Design the block that joins a ball nut, a guide block and the customer's tool. Origin: screw axis, middle of the carriage, x toward the motor.

It runs between uprights 139 apart, for a stroke of 80 with 1 spare at each end; the nut's flange (4) and screw heads (3) take up part of that. The guide block's top is 11 below the axis, with M3 threads 4 deep on 20 x 25; M3 x 20 screws go in from above. The tool sits 11 above the axis on four M3, 32 x 25. Both patterns give x first.

The nut's body is 14 x 12, its flange faces the motor with four M3 on a 21 circle, 30 degrees off level. It needs 0.3 of play to centre itself. The other end also takes larger nuts: four M3 on a 23 circle, same angle. A sensor flag needs two M2 on the -y side, the right one as you face the motor, at x = 15 and 21, 3 below the axis.

Loads: 505 N down, 525 N along x. 2,000 a year.

The uprights leave 139 - 80 - 2 - 7 = 50 for the length, and the two faces fix the height at 22. I make it 33 wide, in 6061-T6, milled from bar on four sides and black anodised.

Only the nut's end needs an accurate bore: 14.3 over 13 mm, so the nut finds its own centre before its flange is tightened. Behind that the bore opens to 18 and leaves 2 mm above and below. The seat is bored with the underside on the fixed jaw, since any error in its height over the guide uses up the nut's play.

The guide screws sink 5.2 into counterbores of 6, so 3.2 of thread reaches the block and the heads stay under the tool. The tool's threads stand outside them along the travel, 7 deep, like the flange's. The far end has the 23 circle for larger nuts.

The part in build123d (millimetres):

```python
"""Carriage."""

from math import cos, radians, sin
from build123d import *

PITCH = {2: 0.4, 2.5: 0.45, 3: 0.5, 4: 0.7, 6: 1}
CLEAR = {2: 2.4, 2.5: 2.7, 3: 3.4, 4: 4.5}
EDGE = 0.3
LEAD_IN = 0.5
BASE_T = 8
AXIS_Z = 35
FOOT = AXIS_Z - BASE_T
BLOCK_H = 16
BLOCK_HOLES = (20, 25)
CARRIAGE_L = 50
CARRIAGE_W = 33
CARRIAGE_H = 2 * (FOOT - BLOCK_H)
CARRIAGE_CB, CARRIAGE_BORE = 6, 18
LOAD_HOLES, SPARE_PCD = (32, 25), 23  # the free end is tapped for the larger nut of other leads
LOAD_THREAD, LOAD_DRILL, SPARE_THREAD, SPARE_DRILL = 7, 8.2, 5, 6.2
CARRIAGE_CB_DEPTH, FLAG_THREAD, FLAG_DRILL = 5.2, 4.8, 6
NUT_SEAT_L, NUT_FLOAT = 13, 0.3  # the nut's body has room to centre itself on the screw
NUT_D = 14
NUT_SEAT_D = NUT_D + NUT_FLOAT
FLANGE_PCD = 21
FLANGE_ANGLE = 30
FLAG_DROP = 3
FLAG_SCREWS = (15, 21)


def polar(r, angle):
    return r * cos(radians(angle)), r * sin(radians(angle))


def corners(x, y):
    return [(a * x / 2, b * y / 2) for a, b in ((-1, -1), (1, -1), (1, 1), (-1, 1))]


FLANGE_SPOTS, SPARE_SPOTS = (corners(*polar(pcd, FLANGE_ANGLE)) for pcd in (FLANGE_PCD, SPARE_PCD))


def tapped_hole(d, thread, drill):
    """A blind tapped hole below z = 0."""
    with BuildPart(mode=Mode.PRIVATE) as hole:
        with BuildSketch(Plane.XZ):
            core = (d - PITCH[d]) / 2
            Polygon((0, 0), (0, -drill), (core, -drill), (core, -thread), (d / 2, -thread), (d / 2, 0), align=None)
        revolve(axis=Axis.Z)
    return hole.part


def rims(part, axis=Axis.Z):
    """The outlines of a piece's two end faces."""
    faces = part.faces().filter_by(axis).sort_by(axis)
    return faces[0].outer_wire().edges() + faces[-1].outer_wire().edges()


def circles(part, d):
    return part.edges().filter_by(GeomType.CIRCLE).filter_by(lambda e: abs(e.radius - d / 2) < 1e-4)


load_hole, spare_hole = tapped_hole(3, LOAD_THREAD, LOAD_DRILL), tapped_hole(3, SPARE_THREAD, SPARE_DRILL)
flag_hole = tapped_hole(2, FLAG_THREAD, FLAG_DRILL)
nut_end, free_end = (Plane((s * CARRIAGE_L / 2, 0, 0), (0, 1, 0), (s, 0, 0)) for s in (1, -1))
with BuildPart() as carriage:
    Box(CARRIAGE_L, CARRIAGE_W, CARRIAGE_H)
    chamfer(rims(carriage), EDGE)
    with Locations(free_end):
        CounterBoreHole(NUT_SEAT_D / 2, CARRIAGE_BORE / 2, CARRIAGE_L - NUT_SEAT_L)
    chamfer([circles(carriage, CARRIAGE_BORE).sort_by(Axis.X)[0], circles(carriage, NUT_SEAT_D).sort_by(Axis.X)[-1]], LEAD_IN)
    with Locations(Plane.XY.offset(CARRIAGE_H / 2)):
        with Locations(corners(*BLOCK_HOLES)):
            CounterBoreHole(CLEAR[3] / 2, CARRIAGE_CB / 2, CARRIAGE_CB_DEPTH)
        with Locations(corners(*LOAD_HOLES)):
            add(load_hole, mode=Mode.SUBTRACT)
    with Locations(nut_end), Locations(FLANGE_SPOTS):
        add(load_hole, mode=Mode.SUBTRACT)
    with Locations(free_end), Locations(SPARE_SPOTS):
        add(spare_hole, mode=Mode.SUBTRACT)
    with Locations(Plane.XZ.offset(CARRIAGE_W / 2)), Locations([(x, -FLAG_DROP) for x in FLAG_SCREWS]):
        add(flag_hole, mode=Mode.SUBTRACT)

result = carriage.part
```
